- Covers the steel flask tray of a laboratory shaker, so that glass does not stand or chatter on metal. Padded bars hold the flasks sideways; the mat only helps.
- The tray's top is 526 × 390 mm, between upright side plates. All four of its edges round over within the last 3 mm.
- Tube racks with magnetic feet must reach the steel. From the tray's middle, their feet may land at x ±62, ±105 and ±228, y ±18 and ±143, each needing a clear circle of 20 mm.
- Flasks and liquid weigh up to 10 kg and swing at 7.9 m/s².
- It is washed together with the tray, wiped with 70% ethanol and warmed to 60 °C.
- Quantity: 800 a year.

Ethanol, washing and 60 °C point to EPDM rubber. I take 2 mm sheet with adhesive on its back, so that it stays flat on the tray during shaking and washing without any fastener under the glass.

A steel-rule die cuts outline and holes in one stroke, and is a simple tool for a flat part of this size. The mat is 518 × 382 mm. That leaves 4 mm to each side plate, and 4 mm at front and back, so all its edges stay on the flat and do not peel over the bend. A mat that filled the width to 1 mm from each side plate would be 524 mm wide, and its last 2 mm along each side would lie over the tray's bend, up to 0.8 mm clear of the steel, where the adhesive cannot hold them. The corners are rounded to 4 mm.

There are 24 holes of 20 mm, one for each place where a rack's foot can stand. The magnets then touch the tray itself, as 2 mm of rubber between them would weaken their hold. The narrowest web between holes is 16 mm, which cuts cleanly and does not tear when the mat is laid.

The part in OpenSCAD (millimetres):

```openscad
// Mat.

$fn = 96;

CORNER_R = 4;  // of the mat's outline
TRAY_W = 526;
TRAY_D = 390;
MAT_T = 2;
MAT = [TRAY_W - 8, TRAY_D - 8];  // ends short of the tray's bends, which take its last 3 mm
MAT_HOLE = 20;
MAT_HOLES = [for (x = [62, 105, 228], y = [18, 143], a = [-1, 1], b = [-1, 1]) [a * x, b * y]];

module rounded_rectangle(size, r) {
    offset(r = r)
        square([size[0] - 2 * r, size[1] - 2 * r], center = true);
}

module mat() {
    linear_extrude(height = MAT_T)
        difference() {
            rounded_rectangle(MAT, CORNER_R);
            for (p = MAT_HOLES)
                translate(p)
                    circle(d = MAT_HOLE);
        }
}

mat();
```
